- End cap of a removable drone battery. It completes the body's tail and is what fingers pull on.
- Datum: z from the ground, y rearward from the rotors' midpoint.
- Body's tail face: y 66.4 at z 29.5, leaning 3 degrees forward above that height and upright below it; half width 18.3 at z 29.5, 15.2 at the top, z 47.
- Battery case, same plastic family as the body (ABS): 28.4 wide, z 29.6 to 42.6, ending at y 68.6.
- Charging socket: USB Type-C, 8.94 x 3.26 mm, centred at z 36.4; its mouth may lie up to 0.45 mm behind the outer face.
- Two charge lamps at x ±8.6, z 35.5.
- Release tab: 10.4 wide, z 29.6 to 31, sticking out to y 71; a thumb lifts it, and it should not be overbent.
- Need: 100,000 a year.

Since the case is ABS, the cap is too, so the two can be welded ultrasonically. It is injection moulded as a shallow cup drawn along the body, with 1.2 mm walls and its rim leaning like the tail face, 0.1 mm clear of it; below z 29.5, where the tail is upright, the gap widens to 0.4 mm at z 25. Four ribs inside, two above and two below the case, locate it in height before welding.

Sideways, the charging socket alone would centre the cap, with 0.28 mm of play, and welding would shake it. So a rib stands on each side of the case too, from x 14.3 to 15 and z 30.5 to 32, 0.1 mm clear of the case at its widest. All six ribs are 0.7 mm thick; at the wall's own 1.2 mm they would leave sink marks on the end face.

Flat against the end wall, the case's edge would melt late and unevenly. A sharp ridge 0.3 mm high and 0.6 mm wide, opposite the middle of the case's 1 mm walls, melts first and makes the weld. It leaves out the corners, where the case is chamfered, and stops 1.4 mm short of the tab's window on both sides, so that no melt sticks to the tab.

The outline carries on the body's section and reaches down to z 25. The end face is at y 69.8 with a 1.1 mm bevel.

Once the tab is lifted, something must be pulled: a slot 1.5 to 2 mm deep in each side edge, from z 32 to 40, takes a fingernail. The tab's window ends at z 32.8, so the tab can rise 1.8 mm and then meets the edge, which protects its root. The socket's opening is 9.5 x 3.8 mm, about 0.3 mm clear all round, and two 1.6 mm holes show the charge lamps.

The model, in FreeCAD:

```python
"""Battery cap."""

import math
import FreeCAD as App
import Part
from FreeCAD import Vector

THICK_WALL = 1.2
SHUT_OFF = 3  # forward lean of the body's tail face and of the cap's rim, in degrees
SEAM = 29.5
TOP = 47
NOSE, TAIL = -74.5, 66.4
HULL = [(NOSE - 2, 22.6, 21.8), (-39, 22.6, 21.8), (-33, 21.4, 18.9), (TAIL + 6, 18.1, 15)]
BOARD_T = 1
PACK_X = 14.2
PACK_LOW = SEAM + 0.1
PACK_TOP = 42.6
PACK_WALL = 1  # of the case
PACK_CAP_LOW, PACK_END, PACK_CAP_BEVEL = 25, 69.8, 1.1
GRIP_SLOT = (32, 40, 1.5)  # from z, to z, reach behind y = TAIL
LATCH_W = 10.4
LATCH_T = 1.4
CAP_GAP = 0.1
CAP_RIB = 0.7  # thin enough to leave no sink marks on the end face
WELD_BAR, WELD_SINK = 0.5, 0.05  # a square bar on edge, sunk in the end wall so that a ridge 0.3 high and 0.6 wide stands out
CHARGER_Z = 33.7
CHARGE_LAMPS, LAMP_HOLE_D = [(8.6, 5.1), (-8.6, 5.1)], 1.6  # charging and full
USB_MOUTH = (9.5, 3.8, 0.6)
USB_Z = 36.4
PACK_REAR = PACK_END - THICK_WALL


def half_width(y, column=1):
    """Of the body, at the seam (column 1) or at the top (column 2)."""
    a, b = next((a, b) for a, b in zip(HULL, HULL[1:]) if y <= b[0] or b is HULL[-1])
    return a[column] + (b[column] - a[column]) * (y - a[0]) / (b[0] - a[0])


def behind_tail(gap=0):
    """The space in front of the tail's face, which leans forward."""
    block = Part.makeBox(60, 20, 60, Vector(-30, TAIL + gap - 20, SEAM - 30))
    return block.rotated(Vector(0, TAIL + gap, SEAM), Vector(1, 0, 0), SHUT_OFF)


def cap_section(y, inset):
    foot, shoulder, top, low = half_width(TAIL) - inset, half_width(TAIL, 2) - inset, TOP - inset, PACK_CAP_LOW + inset
    r = 2.4 - inset  # of the corners
    side = Part.Circle(
        Vector(foot, y, low),
        Vector(foot - 0.2 * (foot - shoulder), y, (low + top) / 2),
        Vector(shoulder, y, top),
    )
    c, side_r = side.Center, side.Radius

    corners, normals = [], []
    for z, up in ((low, -1), (top, 1)):
        corner_z = z - up * r
        corner = Vector(c.x + math.sqrt((side_r - r) ** 2 - (corner_z - c.z) ** 2), y, corner_z)
        flat = Vector(0, 0, up)
        out = (corner - c).normalize()
        middle = (flat + out).normalize()
        corners.append([corner + flat * r, corner + middle * r, corner + out * r])
        normals.append(out)
    side_middle = c + (normals[0] + normals[1]).normalize() * side_r

    right = corners[0] + [side_middle] + corners[1][::-1]
    left = [Vector(-p.x, p.y, p.z) for p in reversed(right)]
    edges = [Part.Arc(*right[i:i + 3]).toShape() for i in (0, 2, 4)]
    edges.append(Part.LineSegment(right[-1], left[0]).toShape())
    edges += [Part.Arc(*left[i:i + 3]).toShape() for i in (0, 2, 4)]
    edges.append(Part.LineSegment(left[-1], right[0]).toShape())
    return Part.Wire(edges)


def weld_bar(length, width, height, centre, axis):
    """A bar turned on edge about its long axis."""
    bar = Part.makeBox(length, width, height, centre - Vector(length / 2, width / 2, height / 2))
    return bar.rotated(centre, axis, 45)


def make_battery_cap():
    low, high, width = GRIP_SLOT
    outside = Part.makeLoft(
        [cap_section(TAIL - 2, -0.05), cap_section(PACK_END - PACK_CAP_BEVEL, 0.1), cap_section(PACK_END, PACK_CAP_BEVEL)],
        True, True)
    inside = Part.makeLoft(
        [cap_section(TAIL - 2, THICK_WALL - 0.05), cap_section(PACK_REAR - 0.4, THICK_WALL + 0.1), cap_section(PACK_REAR, THICK_WALL + 0.4)],
        True, True)
    cap = outside.cut(inside).cut(behind_tail(CAP_GAP))

    # finger-nail slots in both sides
    cap = cap.cut(Part.makeBox(3 * PACK_X, 2 * width, high - low, Vector(-1.5 * PACK_X, TAIL - width, low)))

    added = []
    for z in (PACK_LOW - 0.1 - CAP_RIB, PACK_TOP + 0.1):  # ribs that locate the case in height
        for s in (1, -1):
            added.append(Part.makeBox(5, 1.5, CAP_RIB, Vector(s * (PACK_X - 5) - 2.5, PACK_REAR - 1.5, z)))
    for s in (1, -1):  # and sideways
        x = s * (PACK_X + 0.1 + CAP_RIB / 2)
        added.append(Part.makeBox(CAP_RIB, 1.5, 1.5, Vector(x - CAP_RIB / 2, PACK_REAR - 1.5, low - 1.5)))

    ridge = PACK_REAR + WELD_SINK  # the ridges melt into the case's edge
    along_x, along_z = Vector(1, 0, 0), Vector(0, 0, 1)
    added.append(weld_bar(26, WELD_BAR, WELD_BAR, Vector(0, ridge, PACK_TOP - PACK_WALL / 2), along_x))
    for s in (1, -1):
        # clear of the tab
        added.append(weld_bar(6, WELD_BAR, WELD_BAR, Vector(s * 10, ridge, PACK_LOW + PACK_WALL / 2), along_x))
        added.append(weld_bar(WELD_BAR, WELD_BAR, 11, Vector(s * (PACK_X - PACK_WALL / 2), ridge, (PACK_LOW + PACK_TOP) / 2), along_z))
    cap = cap.fuse(added).removeSplitter()

    # openings through the end wall
    depth = 2 * THICK_WALL
    usb_w, usb_h, usb_r = USB_MOUTH
    usb = Part.makeBox(usb_w, depth, usb_h, Vector(-usb_w / 2, PACK_END - depth, USB_Z - usb_h / 2))
    usb = usb.makeFillet(usb_r, [e for e in usb.Edges if e.BoundBox.YLength > depth / 2])
    openings = [usb]
    for x, _ in CHARGE_LAMPS:
        lamp = Vector(x, PACK_END, CHARGER_Z + BOARD_T + LAMP_HOLE_D / 2)
        openings.append(Part.makeCylinder(LAMP_HOLE_D / 2, depth, lamp, Vector(0, -1, 0)))
    latch_w = LATCH_W + 0.8
    # its top edge keeps the latch from being overbent
    openings.append(Part.makeBox(latch_w, depth, LATCH_T + 2.1, Vector(-latch_w / 2, PACK_END - depth, PACK_LOW - 0.3)))
    return cap.cut(openings).removeSplitter()


result = make_battery_cap()
Part.show(result)
```
